Four of these hold a sheet-steel arch at its distance from the front wall of a pallet truck's battery box, so we need 1,200 a year. The arch's 4 mm plate has its back 81 mm ahead of the wall; the wall is 6 mm thick, with a 9 mm hole at each of the four places. The arch has to come off for service, and the wall can only be reached from inside the box. When a pallet slides against the arch in a hard stop, each of the lower two takes about 1.9 kN along its length, and the upper two take less.

A round post, 20 mm thick and 81 long, is welded to the arch's back and screwed to the wall from inside the box. The push is no problem: where the post meets the wall, on a ring 18 mm across round the 9 mm hole, 1.9 kN on 191 mm² is 10 MPa. What sets the diameter is the free end, which must sit flat round a 9 mm hole. With its edge chamfered by 1 mm it still has a face 18 mm across.

That end has a blind M8 thread, 18 mm deep. An M8 x 20 screw reaches 14 mm into it through the 6 mm wall, so it never bottoms.

Turning from S235 bright bar gives the length, the chamfer and the thread in one set-up, and the steel welds well. All four come out equally long, so the arch stands parallel to the wall.

The model, in CadQuery:

```python
"""Arch spacer."""

import math
import cadquery as cq

PITCH = {3: 0.5, 4: 0.7, 5: 0.8, 6: 1, 8: 1.25, 10: 1.5, 12: 1.75, 16: 2, 20: 1.5}
SPACER_D = 20


def tan(degrees):
    return math.tan(math.radians(degrees))


ARCH_DEPTH = 85
ARCH_FACE_T = 4


def tap(body, top, d, depth):
    """A blind thread, with the core hole and the drill's point beyond it."""
    core, deep = (d - PITCH[d]) / 2, depth + 3 * PITCH[d]
    tool = (
        cq.Workplane("XZ", origin=(0, 0, top))
        .polyline([
            (0, 0), (d / 2, 0), (d / 2, -depth), (core, -depth),
            (core, -deep), (0, -deep - core / tan(59)),
        ])
        .close()
        .revolve(360, (0, 0, 0), (0, 1, 0))
    )
    return body.cut(tool)


def spacer_thread(size):
    return 2 * size + 2


ARCH_BACK = ARCH_DEPTH - ARCH_FACE_T
d = SPACER_D
length = ARCH_BACK
thread = 8

spacer = cq.Workplane("XY").circle(d / 2).extrude(length).faces(">Z").edges().chamfer(1)

result = tap(spacer, length, thread, spacer_thread(thread))
```
